Air, oil, gas and water enter a machine's enclosure at one place. Design the plate that closes a 400 x 420 mm (wide x high) opening in its 2 mm wall and carries the units. Places are x, y from the opening's middle, seen from outside.

1. Oil pump, 5 kg filled: M6 at (-188.5, -63) and (8.5, -63); outlet at (-28, -40).
2. Air unit, 1 kg: M6 at (88.5, 147) and (141.5, 147); outlet at (62, 110).
3. Gas manifold, 2 kg: M6 at (-140, 142.5) and (-100, 177.5); outlet at (-160, 160).
4. The outlets need 36 mm passages.
5. Two G1/4 water fittings at (120, -165) and (170, -165), and an M25 cable gland at (40, -75), screw into it.
6. Units are changed from outside, with no hand behind.
7. 120 a year.

Since nobody can hold a nut behind it, the plate itself must carry every thread. That sets its thickness. At 6 mm an M6 screw gets six turns and a G1/4 fitting about four and a half; the 2 mm wall would give two and one and a half.

The plate is 420 x 440 mm, so it laps the wall by 10 mm all round for the weld. Its corners are rounded to 10 mm.

S235 is laser cut with the three 36 mm passages; the thread holes are then drilled and tapped. It stays flat: 8 kg of units needs no ribs on a 6 mm plate held along all four edges.

It is coated with the enclosure.

The part in OpenSCAD (millimetres):

```openscad
// Service plate. Air, oil, gas and water come in here; z = 0 on its outer face.

$fn = 96;

G14 = 13.16;
SERVICE_W = 420;
SERVICE_H = 440;
SERVICE_T = 6;
SERVICE_R = 10;
SERVICE_WAY = 36;
SERVICE_BOLT = 6;
PUMP_AT = [-90, -205];
TANK = [171, 130, 115];
PUMP_LID = 20;
PUMP_BOLTS = 197;
AIR_UNIT_AT = [115, 110];
AIR_MODULE = 53;
MANIFOLD_AT = [-120, 160];
GAS_PITCH = 40;
SERVICE_GLAND_AT = [40, -75];
SERVICE_GLAND = 25;  // thread
WATER_U = [170, 120];
WATER_V = -165;

PUMP_HOLES = [for (side = [-1, 1]) [side * PUMP_BOLTS / 2, TANK[1] + 12]];
PUMP_WAY = [62, TANK[1] + PUMP_LID + 15];
AIR_UNIT_HOLES = [for (side = [-1, 1]) [side * AIR_MODULE / 2, 37]];
AIR_WAY = [-AIR_MODULE, 0];
MANIFOLD_HOLES = [for (side = [-1, 1]) [side * GAS_PITCH / 2, side * 17.5]];
GAS_WAY = [-GAS_PITCH, 0];  // the outlet
WATER_PORTS = [for (u = WATER_U) [u, WATER_V]];

module rectangle(size, radius) {
    offset(r = radius)
        square([size[0] - 2 * radius, size[1] - 2 * radius], center = true);
}

module bore(d, places) {
    for (p = places)
        translate(p)
            circle(d = d);
}

// Bolt holes and the way through the plate for one unit
module unit(at, holes, way) {
    translate(at) {
        bore(SERVICE_BOLT, holes);
        bore(SERVICE_WAY, [way]);
    }
}

translate([0, 0, -SERVICE_T])
    linear_extrude(height = SERVICE_T)
        difference() {
            rectangle([SERVICE_W, SERVICE_H], SERVICE_R);
            unit(PUMP_AT, PUMP_HOLES, PUMP_WAY);
            unit(AIR_UNIT_AT, AIR_UNIT_HOLES, AIR_WAY);
            unit(MANIFOLD_AT, MANIFOLD_HOLES, GAS_WAY);
            bore(G14, WATER_PORTS);
            bore(SERVICE_GLAND, [SERVICE_GLAND_AT]);
        }
```
